Requirements for an end washer on a pivot, 20 needed a year:

- It closes a stack of two bearing inner rings and a sleeve on a 20 mm pin. An M6 cap screw in the pin's end draws it up with 1.5 kN.
- The ring that it presses on has a 20 mm bore and is about 23.8 mm outside. The bearing's outer ring and balls lie beyond that and must stay free.
- The pin ends 0.2 mm short of the ring's face.
- From the ring's face there are 11 mm to a fixed wall. The screw's head is 6 mm high and 10 mm across and must not touch that wall.
- The pivot rocks by 2° each way and is exposed to damp.

At 23.5 mm outside, the washer covers nearly the whole face of the inner ring and stays clear of the rest of the bearing. The 6.6 mm eye passes the M6 screw.

The screw presses near the middle and the ring supports the edge, so the washer bends like a small plate. Across its diameter the moment is 1,500 / π × 6.7 mm = 3.2 N m. With 3 mm of thickness the section has 25 mm³, and the mean stress is about 126 MPa, against at least 190 MPa of yield strength in stainless 303. At the edge of the eye a plate is stressed most, here to about 270 MPa, so its skin yields a little there when the screw is first tightened. The washer still holds: the whole section yields only at 16.9 × 3² / 4 = 38 mm³ times 190 MPa, or 7.2 N m, over twice the moment. Washer and screw head together take 9 mm, which leaves 2 mm to the wall.

It is turned from bar, faced in soft jaws so that both sides are parallel, and passivated. The outer edge away from the bearing has a 0.4 mm chamfer.

The model, in FreeCAD:

```python
"""Twist washer. Drawn up by the end screw, it clamps the inner rings and their sleeve against the pin's shoulder."""

import FreeCAD as App
import Part
from FreeCAD import Vector

TWIST_WASHER, TWIST_WASHER_EYE = (23.5, 3), 6.6

eye, rim, thick = TWIST_WASHER_EYE / 2, TWIST_WASHER[0] / 2, TWIST_WASHER[1]
washer = Part.makeCylinder(rim, thick)
top_edge = [e for e in washer.Edges if e.CenterOfMass.z > thick - 0.01]
washer = washer.makeChamfer(0.4, top_edge)
washer = washer.cut(Part.makeCylinder(eye, thick + 2, Vector(0, 0, -1)))

result = washer
Part.show(result)
```
